At the tip of a robot's wrist, motion turns a right angle through two equal straight bevel gears of 15 teeth, module 2, and this one also has to carry the tool flange. From the point where the two axes cross, two 71805 bearings (25 × 37 × 7 mm) sit at 26 to 33 and 37 to 44 mm with a 0.5 mm shim ring before the first, and the flange, bored 18 mm, sits from 44 to 55.8 mm and must be drawn back against the bearings by a washer at its front. The tool weighs 6 kg with its centre at 145 mm, the drive gives 16 N·m at peak, everything runs in grease, and 1,500 are needed a year.

At their inner ends the teeth lie on a pitch diameter of only 18 mm, less than the 25 mm the bearings need. A separate gear could not fit over the spindle, so teeth and spindle are one piece of 16MnCr5, turned, milled, case-hardened and ground.

The teeth run from 9 to 15 mm along the axis at the pitch line, 8.5 mm of face. At peak they carry 16 / 0.012 = 1,330 N, about 300 MPa of bending at the middle of the tooth, so they need the hard case.

Behind the teeth a 28 mm collar ends at 25.5 mm and backs the shim, which sets the mesh. One ground journal takes both bearings. The 18.03 mm stub gives the flange a 0.03 mm shrink, with a 5 × 10 mm key for the torque. It stops at 55 mm, 0.8 mm short of the washer, so the M6 end screw pulls on the flange and not on the stub.

The part in build123d (millimetres):

```python
"""Spindle mitre gear."""

import math
from collections import namedtuple
from build123d import *

WRIST = 65
STOCK = 3  # machining stock on castings
LEAD_IN = 0.5
SHRINK_FIT = 0.03
BEARING_FIT, HUB_FIT = 0.008, 0.025  # k5 journals, and m6 on the output gears
SHIM = 0.5  # nominal; each is picked at assembly
PLAY = {2.5: 0.1, 1.5: 0.06, 1: 0.05, 0.8: 0.05, 2: 0.03}  # backlash by module: spur gears on fixed centres, and last the mitre gears, which are set by shims
PITCH = {3: 0.5, 4: 0.7, 5: 0.8, 6: 1, 8: 1.25, 10: 1.5, 12: 1.75, 16: 2}
KEY_DEPTH = {2: 1.2, 4: 2.5, 5: 3, 8: 4}  # DIN 6885: depth in the shaft
FORE, AFT, LEFT, RIGHT, UP, DOWN = (Vector(v) for v in ((1, 0, 0), (-1, 0, 0), (0, 1, 0), (0, -1, 0), (0, 0, 1), (0, 0, -1)))


def plan(z):
    return Plane.XY.offset(z)


def polar(radius, angle, centre=(0, 0)):
    return centre[0] + radius * math.cos(math.radians(angle)), centre[1] + radius * math.sin(math.radians(angle))


def corners(u0, u1, v0, v1):
    return [(u1, v1), (u0, v1), (u0, v0), (u1, v0)]


def oblong(u0, u1, v0, v1, radius):
    return [(u, v, radius) for u, v in corners(u0 + radius, u1 - radius, v0 + radius, v1 - radius)]


def on(plane, spots, height=0):
    return [plane.from_local_coords((u, v, height)) for u, v in spots]


Bore = namedtuple("Bore", "name kind points way d depth over")
Facing = namedtuple("Facing", "name plane way outline over width", defaults=(None, STOCK, None))
CENTRE = [(0, 0)]


def tapped(name, points, way, d, depth, through=False):
    return Bore(name, "tap through" if through else "tap", points, way, d, depth, 0)


BEARINGS = {  # bore, outside, width
    "32922": (110, 150, 25), "32004": (20, 42, 15), "30201": (12, 32, 10.75),
    "RB7013": (70, 100, 13),
    "71911": (55, 80, 13), "71809": (45, 58, 7), "71805": (25, 37, 7), "71902": (15, 28, 7), "71900": (10, 22, 6), "7202": (15, 35, 11), "7200": (10, 30, 9),
    "6814": (70, 90, 10), "6807": (35, 47, 7), "6805": (25, 37, 7), "6903": (17, 30, 7), "6902": (15, 28, 7), "698": (8, 19, 6)}
Gear = namedtuple("Gear", "module teeth z0 z1")
Hub = namedtuple("Hub", "d bore z0 z1 bearings faces shoulder screw count bolt_circle washer split dome seal boss wall")
HUB_SMALL = Hub(70, 42, -20, 72, ("RB7013", "6814"), (7, 46), 3, 6, 10, 56, 3, 37, 61, 66, 67, 5)
TILT_NOSE = 44
SPINDLE_SPREAD = 11  # between the middles of the tool flange's bearings
MITRE = Gear(2, 15, 0, 0)
MITRE_FRONT = 9
FLANGE_KEY = (5, 10)
FLANGE_STUB = 18
FLANGE_WASHER, FLANGE_FREE = (22, 3), 6.2  # the spindle's washer and screw are sunk, and leave the standard's 6 mm of the centring bore free
FLANGE_FLOOR = WRIST - FLANGE_FREE - FLANGE_WASHER[1]


def tangents(outline):
    """For each circle of an outline: where the line meets it, the middle of its arc, and where the line leaves it."""
    normals = []
    for (u0, v0, r0), (u1, v1, r1) in zip(outline, outline[1:] + outline[:1]):
        normals.append(math.degrees(math.atan2(v1 - v0, u1 - u0) - math.acos((r0 - r1) / math.hypot(u1 - u0, v1 - v0))))
    arcs = []
    for (u, v, r), meets, leaves in zip(outline, normals[-1:] + normals, normals):
        sweep = (leaves - meets) % 360 if r > 0 else -((meets - leaves) % 360)
        arcs.append([polar(r, meets + sweep * share, (u, v)) for share in (0, 0.5, 1)])
    return arcs


def contour(outline, plane=Plane.XY):
    """The face inside an outline."""
    arcs, edges = tangents(outline), []
    for arc, following in zip(arcs, arcs[1:] + arcs[:1]):
        edges += [Edge.make_three_point_arc(*arc), Edge.make_line(arc[2], following[0])]
    return plane * Face(Wire(edges))


def broken(profile, size=LEAD_IN):
    """A turned profile with its square outside corners chamfered."""
    result = []
    for before, (d, z), after in zip(profile[-1:] + profile, profile, profile[1:] + profile[:1]):
        a, b = Vector((before[0] - d) / 2, before[1] - z), Vector((after[0] - d) / 2, after[1] - z)
        if d and abs(a.dot(b)) < 1e-6 and a.cross(b).Z < 0 and min(a.length, b.length) > 2.2 * size:
            result += [(d + 2 * size * way.X, z + size * way.Y) for way in (a.normalized(), b.normalized())]
        else:
            result.append((d, z))
    return result


def turned(profile, plane=Plane.XY, chamfer_size=LEAD_IN, mode=Mode.ADD):
    """Revolves a profile about the plane's normal."""
    points = broken(profile, chamfer_size) if chamfer_size else profile
    sketch = plane * Face(Wire.make_polygon([(d / 2, 0, z) for d, z in points]))
    revolve(sketch, Axis(plane.origin, plane.z_dir), mode=mode)


def stepped(z0, *steps, bore=0):
    """The profile of a shaft that starts at z0; each step is (diameter, where it ends)."""
    profile = [(bore, z0)]
    for d, z in steps:
        profile += [(d, profile[-1][1]), (d, z)]
    return profile + [(bore, profile[-1][1])]


def bore_profile(bore):
    d, depth, top = bore.d, bore.depth, bore.over
    if bore.kind == "tap":
        core, bottom = d - PITCH[d], depth + 2 * PITCH[d]
        return [(0, -bottom - 0.18 * core), (core, -bottom), (core, -depth), (d, -depth), (d, top), (0, top)]
    if bore.kind == "seat":
        return [(0, -depth), (d, -depth), (d, -0.3), (d + 0.6, 0), (0, 0)]
    if bore.kind == "bevel":
        return [(0, -depth), (d - 2 * depth, -depth), (d, 0), (0, 0)]
    if bore.kind == "back chamfer":
        return [(0, -depth), (d + 4 * LEAD_IN, -depth), (d - 2 * LEAD_IN, 3 * LEAD_IN - depth), (0, 3 * LEAD_IN - depth)]
    return stepped(-depth, (d, top))


def machine(features):
    """Cuts machined faces, and then the holes."""
    holes = []
    for feature in features:
        if isinstance(feature, Facing):
            outline = feature.outline or oblong(-900, 900, -900, 900, 1)
            extrude(contour(outline, feature.plane), feature.over + 1, dir=feature.way, mode=Mode.SUBTRACT)
        else:
            with BuildPart() as cutter:
                turned(bore_profile(feature), chamfer_size=0)
            holes += [Plane(point, z_dir=feature.way) * cutter.part for point in feature.points]
    if holes:
        add(holes, mode=Mode.SUBTRACT)


def flank(gear, teeth, steps=5):
    """The root, and the involute from its foot to the tip, each point as radius and half the tooth's angle there."""
    pitch_r, pressure = gear.module * teeth / 2, math.radians(20)
    base_r, root_r, tip_r = pitch_r * math.cos(pressure), pitch_r - 1.25 * gear.module, pitch_r + gear.module
    foot_r, thickness, points = max(base_r, root_r), (math.pi * gear.module - PLAY[gear.module]) / 2, []
    for r in (root_r, *(foot_r + (k / steps) ** 1.5 * (tip_r - foot_r) for k in range(steps + 1))):
        roll = math.acos(min(base_r / r, 1))
        points.append((r, math.degrees(thickness / (2 * pitch_r) + math.tan(pressure) - pressure - math.tan(roll) + roll)))
    return points


def key_face(key):
    with BuildSketch() as sketch:
        SlotOverall(key[1], key[0], rotation=90)
    return sketch.sketch


def key_plane(key, d, z):
    """The floor of a keyseat on the +x side of a shaft."""
    return Plane((d / 2 - KEY_DEPTH[key[0]], 0, z), LEFT, FORE)


def cut_keyseat(key, d, z):
    extrude(key_plane(key, d, z) * key_face(key), KEY_DEPTH[key[0]] + 0.5, mode=Mode.SUBTRACT)


def journal(bearing):
    bore = BEARINGS[bearing][0]
    return bore + (BEARING_FIT if bore < HUB_SMALL.d else HUB_FIT)


MITRE_CONE = MITRE.module * MITRE.teeth / math.sqrt(2)  # from the apex to the heel


def mitre_point(radius, angle=0):
    """A point of the tooth form on the back cone."""
    rise = radius - MITRE_CONE
    x, y = polar((MITRE_CONE + rise) / math.sqrt(2), angle * math.sqrt(2))
    return Vector(x, y, (MITRE_CONE - rise) / math.sqrt(2))


def mitre_gap(steps=5):
    """One flank of the gap that lies on +x, from root to tip: radius and angle on the back cone."""
    teeth = MITRE.teeth * math.sqrt(2)
    return [(r, 180 / teeth - half) for r, half in flank(MITRE, teeth, steps)]


def mitre_profile(*shank):
    large = mitre_point(MITRE_CONE + MITRE.module)
    small = large * (MITRE_FRONT / large.Z)
    return [(0, small.Z), (2 * small.X, small.Z), (2 * large.X, large.Z), *stepped(large.Z + large.X - shank[0][0] / 2, *shank)[1:]]


def mitre_end_screw(profile):
    return tapped("end screw", on(plan(profile[-1][1]), CENTRE), UP, 6, 12.5)


SPINDLE_SHOULDER = TILT_NOSE - BEARINGS["71805"][2] - SPINDLE_SPREAD
SPINDLE_MITRE_PROFILE = mitre_profile((28, SPINDLE_SHOULDER - SHIM), (journal("71805"), TILT_NOSE - 0.5), (FLANGE_STUB + SHRINK_FIT, FLANGE_FLOOR - 0.8))
SPINDLE_KEYSEAT = (FLANGE_KEY, FLANGE_STUB, 49)
profile = SPINDLE_MITRE_PROFILE
keyseat = SPINDLE_KEYSEAT

points = mitre_gap()
points.append((points[-1][0] + 0.5, points[-1][1] + 0.5))
heel = mitre_point(MITRE_CONE).normalized()
outlines = []
for reach in (0.5 * MITRE_CONE, 1.12 * MITRE_CONE):
    a, b = ([(p := mitre_point(r, way * angle)) * (reach / p.dot(heel)) for r, angle in points] for way in (1, -1))
    lines = [(b[0], a[0]), (a[0], a[1]), (a[-2], a[-1]), (a[-1], b[-1]), (b[-1], b[-2]), (b[1], b[0])]
    outlines.append(Wire([*(Edge.make_line(*line) for line in lines), Edge.make_spline(a[1:-1]), Edge.make_spline(b[-2:0:-1])]))
with BuildPart() as gear:
    turned(profile, chamfer_size=0.3)
    with PolarLocations(0, MITRE.teeth):
        add(Solid.make_loft(outlines, ruled=True), mode=Mode.SUBTRACT)
    cut_keyseat(*keyseat)
    machine([mitre_end_screw(profile)])

result = gear.part
```
